A floor post carries a swinging jib. If its foot gives way the jib rolls downhill, so each corner of the post gets a stiffener.

- Post: square steel tube, 150 mm wide, wall 6, outside corner radius 12. On the diagonal, its corner lies 101 mm from the post's axis.
- Base: steel plate 500 mm square and 25 thick. The tube is already joined to it by a fillet weld with a leg of up to 6 mm.
- The stiffener stands upright on the diagonal and joins both tube and plate.
- Anchor nuts lie 233 mm out along the diagonal and 64 mm to either side of it; a socket needs 30 mm round each centre.
- Moment at the foot: 1.9 kN m, from any direction.
- Indoors, with some powder about.
- 320 a year.

The worst moment comes along a diagonal, when two opposite stiffeners work as a pair. Their feet are centred about 163 mm from the axis, so each takes 1.9 kN m / 0.327 m = 5.8 kN. Over a welded foot of 105 x 10 mm that is 5.5 MPa. Stiffness matters more than strength, so plain S235 plate is enough, laser-cut from 10 mm and welded.

The foot is 115 mm long and ends 216 mm from the axis, short of the anchors; at 10 mm thick it leaves their sockets free. The height is 345 mm, three times the foot, to carry the force well up the tube's corner. The outer edge slopes in to 22 mm at the top, so the stiffening fades out instead of ending in a step. That top corner is rounded by 11 mm. The inner bottom corner is cut off by 10 mm to pass over the post's own weld.

The part in CadQuery (millimetres):

```python
"""Gusset, drawn lying flat: x runs outward from the post's corner, y up from the top of the base plate, z through the thickness."""

import cadquery as cq

GUSSET_H, GUSSET_FOOT, GUSSET_TOP, GUSSET_T = 345, 115, 22, 10

gusset = (
    cq.Workplane("XY")
    .polyline([(0, 0), (GUSSET_FOOT, 0), (GUSSET_FOOT, GUSSET_TOP), (GUSSET_TOP, GUSSET_H), (0, GUSSET_H)])
    .close()
    .extrude(GUSSET_T)
    .edges(cq.selectors.NearestToPointSelector((GUSSET_TOP, GUSSET_H, GUSSET_T / 2)))
    .fillet(GUSSET_TOP / 2)
    .edges(cq.selectors.NearestToPointSelector((0, 0, GUSSET_T / 2)))
    .chamfer(GUSSET_T)  # clears the column's weld
)

result = gusset
```
